The deck carries everything in a two-jaw air gripper. The datum is the gripper's middle; x is the jaws' direction of travel, y runs along the jaws.
- Above: two upright plates, 8 mm thick and 90 mm long, at y = ±16, with M4 threads at x = 0 and ±37.5.
- Below: two guide rails along x, 12 mm wide and 68 mm long, at y = ±45, centred at x = 13.5. Each has three holes for M3 screws from below, 25 mm apart.
- Below: a fixed jaw from x = -34 to -22, with M4 threads in its top at y = ±33 and ±53.
- Below: a moving jaw that sweeps from x = -8 to 23, its top 2 mm below the rails' seats.
- The rails and the jaw's top seat 8 mm below the plates' lower edges.
- A keeper at x = 48, held by M3 screws at y = ±33 and ±53.
- Loads: 37 N m about the vertical and 6 N m of tipping. The rails must stay parallel.
- 40 a year.

Everything here is about keeping neighbours square, so the deck locates them by grooves and leaves the screws only to clamp. It is 10 mm of 6061-T6. Grooves 1 mm deep on both faces leave exactly the 8 mm asked for between the seats.

The rails lie in grooves 12.1 mm wide, and the fixed jaw against a 1 mm step at x = -22. These are cut in one set-up, so the grooves' walls are parallel and the step is square to them. The 12 mm rails have 0.1 mm of play, though, and could lie that much askew over their length: both must be clamped against their grooves' inner walls while their screws are tightened. Under the 37 N m a wall or the step stops one end of its piece, and friction under the screws holds the other, so the screws are not bent. Each rail takes half, which asks about 180 N of each M3 screw; the jaw asks about 180 N of each of the two M4 screws at its free end. Tightened to 2.2 and 3.9 kN, they hold about 330 and 590 N.

The rails' M3 threads run right through, which is simpler than blind ones. The jaw's screw heads are sunk 4.5 mm from above, and those of the upright plates 5.5 mm from below, so that the moving jaw passes under them. The deck is 120 mm wide, to cover the rails and the outer screws, and ends at x = 48 with threads in its edge for the keeper.

The part in CadQuery (millimetres):

```python
"""Deck. x and y are the brief's; z = 0 lies 61 mm above the deck's top, at the wrist axes of the robot that carries the gripper."""

import math
import cadquery as cq

SIDES = (-1, 1)
DRILL_POINT = 140
PITCH = {3: 0.5, 4: 0.7, 5: 0.8, 6: 1, 8: 1.25}
TAP_DRILL = {3: 2.5, 4: 3.3, 5: 4.2, 6: 5, 8: 6.8}
CLEARANCE = {3: 3.4, 4: 4.5, 5: 5.5, 6: 6.6, 8: 9}
COUNTERBORE = {3: 6, 4: 8, 5: 9.5, 6: 11}
WRIST_FLAT = 8
PLATFORM_T = 8
GROOVE, GROOVE_PLAY = 1, 0.1  # locating grooves
WINDOW_PLATE_H = 47
WINDOW_PLATE_T = 8
WINDOW_PLATE_Y = 16
TOOL_SCREW_X = 37.5
DECK_X, DECK_W, DECK_T, DECK_SINK = (-45, 48), 120, 10, 4.5
RAIL_Y = 45
RAIL_X = 13.5
RAIL_W = 12
RAIL_PITCH = 25
RAIL_HOLES = 3
SCREW_PAIR, SCREW_PAIR_Y = 20, 43  # jaw and end stop screws, astride each rail
STOP_TAP = 7.5
JAW_T = 12
FIXED_JAW_X = -34
PLATFORM_Z = -WRIST_FLAT - PLATFORM_T  # its underside
DECK_TOP = PLATFORM_Z - WINDOW_PLATE_H + 2 * GROOVE
DECK_Z = DECK_TOP - DECK_T
TOOL_XS = (-TOOL_SCREW_X, 0, TOOL_SCREW_X)
TOOL_HOLES = [(x, side * WINDOW_PLATE_Y) for side in SIDES for x in TOOL_XS]
PAIR_YS = [side * SCREW_PAIR_Y + k * SCREW_PAIR / 2 for side in SIDES for k in SIDES]
JAW_HOLES = [(FIXED_JAW_X + JAW_T / 2, y) for y in PAIR_YS]
RAIL_SCREWS = [(RAIL_X + (k - (RAIL_HOLES - 1) / 2) * RAIL_PITCH, side * RAIL_Y) for side in SIDES for k in range(RAIL_HOLES)]
STOP_HOLES = [(y, DECK_Z + DECK_T / 2) for y in PAIR_YS]


def point_of(d):
    return d / 2 / math.tan(math.radians(DRILL_POINT / 2))


def drill_depth(thread, depth):
    return depth + 1.6 * PITCH[thread]


def tapped(thread, depth):
    """A blind thread, with the tap drill running on below it."""
    core, floor = TAP_DRILL[thread], drill_depth(thread, depth)
    return (
        cq.Workplane("XZ")
        .polyline([
            (0, 0),
            (thread / 2, 0),
            (thread / 2, -depth),
            (core / 2, -depth),
            (core / 2, -floor),
            (0, -floor - point_of(core)),
        ])
        .close()
        .revolve(360, (0, 0, 0), (0, 1, 0))
        .val()
    )


(left, right), step = DECK_X, FIXED_JAW_X + JAW_T
from_left = (False, True, False)
top = cq.Workplane("XY", origin=(0, 0, DECK_TOP))
from_below = cq.Workplane(cq.Plane(origin=(0, 0, DECK_Z), xDir=(1, 0, 0), normal=(0, 0, -1)))

jaw_step = cq.Workplane("XY", origin=(left, 0, DECK_Z)).box(step - left, DECK_W, GROOVE, centered=from_left)
rail_grooves = (
    cq.Workplane("XY", origin=(left, 0, DECK_Z))
    .pushPoints([(0, side * RAIL_Y) for side in SIDES])
    .box(right - left, RAIL_W + GROOVE_PLAY, GROOVE, centered=from_left)
)
window_grooves = (
    cq.Workplane("XY", origin=(left, 0, DECK_TOP - GROOVE))
    .pushPoints([(0, side * WINDOW_PLATE_Y) for side in SIDES])
    .box(right - left, WINDOW_PLATE_T + GROOVE_PLAY, GROOVE, centered=from_left)
)
stop_thread = tapped(3, STOP_TAP)
stop_threads = (
    cq.Workplane("YZ", origin=(right, 0, 0))
    .pushPoints(STOP_HOLES)
    .eachpoint(lambda loc: stop_thread.moved(loc), useLocalCoordinates=True)
)

deck = (
    cq.Workplane("XY", origin=(left, 0, DECK_Z))
    .box(right - left, DECK_W, DECK_T, centered=from_left)
    .cut(jaw_step)  # the fixed jaw lies against this step
    .cut(rail_grooves)
    .cut(window_grooves)
    .copyWorkplane(top)
    .pushPoints(JAW_HOLES)
    .cboreHole(CLEARANCE[4], COUNTERBORE[4], DECK_SINK)
    .copyWorkplane(from_below)
    .pushPoints(TOOL_HOLES)
    .cboreHole(CLEARANCE[4], COUNTERBORE[4], DECK_SINK + GROOVE)
    .copyWorkplane(top)
    .pushPoints(RAIL_SCREWS)
    .hole(3)
    .cut(stop_threads)
)

result = deck
```
